A cable bundle leaves a robot's turret and bows across to the moving lower arm. It must be gripped just before the bow.
- Datum: the centre of a machined lug on the turret, x forward, y up. The lug has two M8 threads at (±25, 0) and faces outward.
- Grip: a bought split clamp for a 23 mm bundle, with a foot of 30 × 50 mm and two M6 screws 33 mm apart. Its centre belongs at (97, 103), with the bundle rising forward at 50°. It sits parallel to the lug's face.
- The moving bundle pulls with up to 100 N in any direction.
- The clamp is closed from outside, after the cables are laid.
- Wood dust, indoors.
- Make 800 a year.

Lug and clamp lie in parallel planes, so a flat plate does the job and no bend is needed. Its outline starts as a strip along the lug and turns up and forward to the clamp, where the end edge is 77 mm long and gives the 50 mm clamp foot full support.

A pull of 100 N square to the plate acts about 126 mm from the nearer lug screw. On a 77 mm width, 6 mm of steel sees 100 × 126 / (77 × 6² / 6) = 27 MPa. S235 is ample.

The clamp's two M6 threads are cut in the plate itself, on a line square to the bundle, so the clamp closes from outside without nuts to hold behind. Two 9 mm holes take the M8 screws. The plate is laser-cut, tapped, tumbled to take the edges off near the cables, and painted. Corners have 8 mm radii.

The model, in build123d:

```python
"""Shoulder bracket."""

import math
from collections import namedtuple
from build123d import *

X, Y, Z = Vector(1, 0, 0), Vector(0, 1, 0), Vector(0, 0, 1)
PITCH = {3: 0.5, 4: 0.7, 5: 0.8, 6: 1, 8: 1.25, 10: 1.5, 12: 1.75, 16: 2, 20: 2.5}
CLEAR = {3: 3.4, 4: 4.5, 5: 5.5, 6: 6.6, 8: 9, 10: 11, 12: 13.5, 16: 17.5, 20: 22}  # ISO 273, medium
STOCK = 3  # on cast faces that are machined
LEAD_IN = 0.5
PILOT = 5  # height of the spigot that a Facing with an island leaves standing
RAMP_ANGLE = 20
Clamp = namedtuple("Clamp", "bore wide apart high grip")
CLAMP = {"Trunk": Clamp(30, 59, 40, 42, 34), "Arm": Clamp(23, 50, 33, 36, 29), "Conduit": Clamp(21.3, 50, 33, 36, 29)}


def on(origin, way, x=None):
    """A frame at origin whose z points along way."""
    return Plane(origin, x_dir=x or (Y if abs(way.X) > 0.9 else X), z_dir=way).location


def up(z):
    return Pos(0, 0, z)


def spots(place, points):
    return [place * Pos(*p) for p in points]


def polar(r, degrees):
    return r * math.cos(math.radians(degrees)), r * math.sin(math.radians(degrees))


def slant(long, degrees):
    return long * math.tan(math.radians(degrees))


def outline(points):
    """A face through (x, y) or (x, y, radius of that corner)."""
    turn = sum(a[0] * b[1] - a[1] * b[0] for a, b in zip(points, points[1:] + points[:1]))
    with BuildSketch(mode=Mode.PRIVATE) as face:
        Polygon(*[p[:2] for p in points[:: 1 if turn > 0 else -1]], align=None)
        for x, y, radius in (p for p in points if len(p) == 3):
            fillet(face.vertices().sort_by_distance((x, y, 0))[0], radius)
    return face.sketch


def oblong(x0, x1, y0, y1, radius):
    return outline([(x0, y0, radius), (x1, y0, radius), (x1, y1, radius), (x0, y1, radius)])


def pear(r0, r1, apart):
    """Two circles on the x axis and their tangents."""
    angle = math.degrees(math.acos((r0 - r1) / apart))
    (x0, y0), (x1, y1) = polar(r0, angle), polar(r1, angle)
    with BuildSketch(mode=Mode.PRIVATE) as face:
        with BuildLine():
            ThreePointArc((x0, y0), (-r0, 0), (x0, -y0))
            Line((x0, -y0), (apart + x1, -y1))
            ThreePointArc((apart + x1, -y1), (apart + r1, 0), (apart + x1, y1))
            Line((apart + x1, y1), (x0, y0))
        make_face()
    return face.sketch


def revolved(points, place=Pos()):
    """The solid of an outline of (radius, z) about the z of place."""
    with BuildPart(mode=Mode.PRIVATE) as solid:
        revolve(Plane.XZ * outline(points), Axis.Z)
    return place * solid.solid()


def rod(d, z0, z1, place=Pos()):
    return place * Solid.make_cylinder(d / 2, z1 - z0, Plane.XY.offset(z0))


def prism(face, z0, z1, place=Pos()):
    return place * Solid.extrude(up(z0) * face.face(), Z * (z1 - z0))


Facing = namedtuple("Facing", "place d open stock island", defaults=(0, STOCK, 0))  # open: the hole already there; island: a spigot left standing
Flat = namedtuple("Flat", "place long wide stock", defaults=(STOCK,))
Drill = namedtuple("Drill", "place d deep")
Ream = namedtuple("Ream", "place d deep")
Tap = namedtuple("Tap", "place d deep pitch", defaults=(0,))
Groove = namedtuple("Groove", "place long wide deep")
FLAT_CORNER = 10


def chips(cut):
    """The solid that a feature takes away."""
    if isinstance(cut, Facing):
        r, over = cut.island / 2, cut.stock + 0.5
        inner = [(0, over + STOCK), (0, PILOT), (r - LEAD_IN, PILOT), (r, PILOT - LEAD_IN)] if r else [(0, over)]
        return revolved([(r, 0), (cut.d / 2, 0), (cut.d / 2, inner[0][1]), *inner], cut.place)
    if isinstance(cut, Flat):
        return prism(oblong(-cut.long / 2, cut.long / 2, -cut.wide / 2, cut.wide / 2, FLAT_CORNER), 0, cut.stock + 0.5, cut.place)
    if isinstance(cut, Groove):
        return prism(pear(cut.wide / 2, cut.wide / 2, cut.long - cut.wide), -cut.deep, 0.5, cut.place * Pos((cut.wide - cut.long) / 2, 0, 0))
    r = cut.d / 2
    if isinstance(cut, Tap):
        pitch = cut.pitch or PITCH[cut.d]
        core, floor = r - pitch / 2, -cut.deep - 2 * pitch
        return revolved([(0, 0), (r, 0), (r, -cut.deep), (core, -cut.deep), (core, floor), (0, floor - 0.36 * core)], cut.place)
    if isinstance(cut, Drill):
        return revolved([(0, 0), (r, 0), (r, -cut.deep), (0, -cut.deep - (0.6 if cut.d > 25 else 0.36) * r)], cut.place)
    if isinstance(cut, Ream):
        return revolved([(0, 0), (r + 0.3, 0), (r, -0.3), (r, -cut.deep), (0, -cut.deep - 0.36 * r)], cut.place)
    if cut.fit:
        wide, long = (slant(cut.ramp, RAMP_ANGLE), cut.ramp) if cut.ramp else (LEAD_IN, LEAD_IN)
        return revolved([(0, 0), (r + wide, 0), (r, -long), (r, -cut.deep), (0, -cut.deep)], cut.place)
    return rod(cut.d, -cut.deep, 0, cut.place)


def machine(cuts):
    add([chips(cut) for cut in cuts], mode=Mode.SUBTRACT, clean=False)


def clamp_screws(kind, place):
    return spots(place, [(0, CLAMP[kind].apart / 2), (0, -CLAMP[kind].apart / 2)])


def clamp_taps(kind, place, deep):
    return [Tap(p, 6, deep) for p in clamp_screws(kind, place)]


LUG_SCREWS = [(-25, 0), (25, 0)]
BRACKET_THICK = 6
SHOULDER_BRACKET = [(-42, -18, 8), (60, -18, 8), (140, 95, 8), (80, 143, 8), (-42, 18, 8)]
SHOULDER_CLAMP = Pos(97, 103, BRACKET_THICK) * Rot(0, 0, 50)
ELBOW_BRACKET = [(28, BRACKET_THICK / 2), (-52, BRACKET_THICK / 2), (-52, 118), (-205, 118)], 50
ELBOW_CLAMP = on((-165, ELBOW_BRACKET[0][-1][1] + BRACKET_THICK / 2, 0), Y, -Z)
SHOULDER_TAPS, ELBOW_TAPS = (clamp_taps("Arm", p, BRACKET_THICK + 2) for p in (SHOULDER_CLAMP, ELBOW_CLAMP))
face = outline(SHOULDER_BRACKET)
thick = BRACKET_THICK
holes = [(CLEAR[8], LUG_SCREWS)]
cuts = SHOULDER_TAPS

with BuildPart() as piece:
    extrude(face, thick)
    for d, points in holes:
        with Locations(*points):
            Hole(d / 2)
    if cuts:
        machine(cuts)

result = piece.part
```
